- Keeps a 12 mm test finger off fuses and bars while the box's cover is open. The fitter must see the fuse links through it.
- Datum: the mounting plate's face at z = 0; x and y from the box's centre.
- Four M5 posts at (-66, ±52.5) and (32, ±85), tops at z = 85, each with a 0.5 mm washer on it.
- Fuse links reach z = 80; the shut cover lies at z = 93.8.
- Left: terminal block, face at x = -133, 56 high. Right: switch shroud, face at x = 71, 74 high.
- Plate rims at y = ±95 to ±97, 10 high. Clamps begin at y = ±99.
- Wires leave at x = 50 on both sides, in single rows up to 4 mm thick, z = 24 to 46. A 7 mm earth wire leaves at x = -60, on the -y side, z = 27.
- Air to 65 °C; flame-retardant. 1,500 a year.

A finger must find no way in from above or from the sides, so the guard is a lid with four skirts. Clear PC V0, 2 mm thick, shows the fuses and resists flame. It is cut flat on a steel-rule die and bent hot to a 3 mm inside radius, which needs no mould at this volume.

The long skirts end at z = 15.5, 5.5 mm above the plate's rims. The end skirts can be shorter, because they lap behind their neighbours: 4.5 mm below the top of the terminal block and 8.5 mm below that of the shroud, with gaps of 0.5 and 1 mm.

Three notches, 9 mm wide and open at the bottom, let the guard lift off over the wires and are still too narrow for a finger. The corners stay open by a few millimetres, so each skirt bends freely. Four 5.5 mm holes take the M5 screws.

The part in FreeCAD (millimetres):

```python
"""Touch guard. Its ends lap behind the terminal block and the switch shroud, and no gap round it passes a finger.

Here z = 0 is the lid's underside, 85.5 mm above the mounting plate's face; x and y run from the box's centre.
"""

import math

import FreeCAD as App
import Part
from FreeCAD import Vector

PITCH = 35
POLE_YS = [PITCH * k for k in (2, 1, 0, -1, -2)]  # N, L1, L2, L3, PE
EARTH_POST = (-60, POLE_YS[4])
GUARD_T = 2
GUARD_X0 = -132.5
GUARD_X1 = 70
GUARD_HALF = 96
GUARD_SKIRT = 72
HARNESS_X = 50
SPACERS = [(x, s * y) for x, y in ((-66, 1.5 * PITCH), (32, 85)) for s in (-1, 1)]


def bent(u0, low0, u1, low1, t, width, r):
    """Bent sheet with its top at t and legs down to low0 and low1; r is the inside radius."""
    b = r + t

    def point(u, z):
        return Vector(u, -width / 2, z)

    def line(start, end):
        return Part.LineSegment(point(*start), point(*end)).toShape()

    def bend(u, radius, side):
        """Quarter circle about (u, -r), from the leg on the given side up to the top."""
        d = radius * math.sqrt(0.5)
        return Part.Arc(
            point(u + side * radius, -r), point(u + side * d, -r + d), point(u, -r + radius)
        ).toShape()

    profile = Part.Wire([
        line((u0, low0), (u0, -r)),
        bend(u0 + b, b, -1),
        line((u0 + b, t), (u1 - b, t)),
        bend(u1 - b, b, 1),
        line((u1, -r), (u1, low1)),
        line((u1, low1), (u1 - t, low1)),
        line((u1 - t, low1), (u1 - t, -r)),
        bend(u1 - b, r, 1),
        line((u1 - b, 0), (u0 + b, 0)),
        bend(u0 + b, r, -1),
        line((u0 + t, -r), (u0 + t, low0)),
        line((u0 + t, low0), (u0, low0)),
    ])
    return Part.Face(profile).extrude(Vector(0, width, 0))


r, low = 3, GUARD_T - GUARD_SKIRT

sides = bent(
    -GUARD_HALF, low, GUARD_HALF, low,
    GUARD_T, GUARD_X1 - GUARD_X0 - 2 * (GUARD_T + r), r,
)
sides.rotate(Vector(0, 0, 0), Vector(0, 0, 1), 90)
sides.translate(Vector((GUARD_X0 + GUARD_X1) / 2, 0, 0))
ends = bent(
    GUARD_X0, -34, GUARD_X1, -20,
    GUARD_T, 2 * (GUARD_HALF - GUARD_T - r), r,
)

# for the harness and the earth bond
notches = [
    Part.makeBox(9, 10, 32, Vector(x - 9 / 2, y - 10 / 2, low))
    for x, y in [(HARNESS_X, -GUARD_HALF), (HARNESS_X, GUARD_HALF), (EARTH_POST[0], -GUARD_HALF)]
]
spacer_holes = [Part.makeCylinder(5.5 / 2, GUARD_T, Vector(x, y, 0)) for x, y in SPACERS]

result = sides.fuse(ends).removeSplitter().cut(notches + spacer_holes).removeSplitter()
Part.show(result)
```
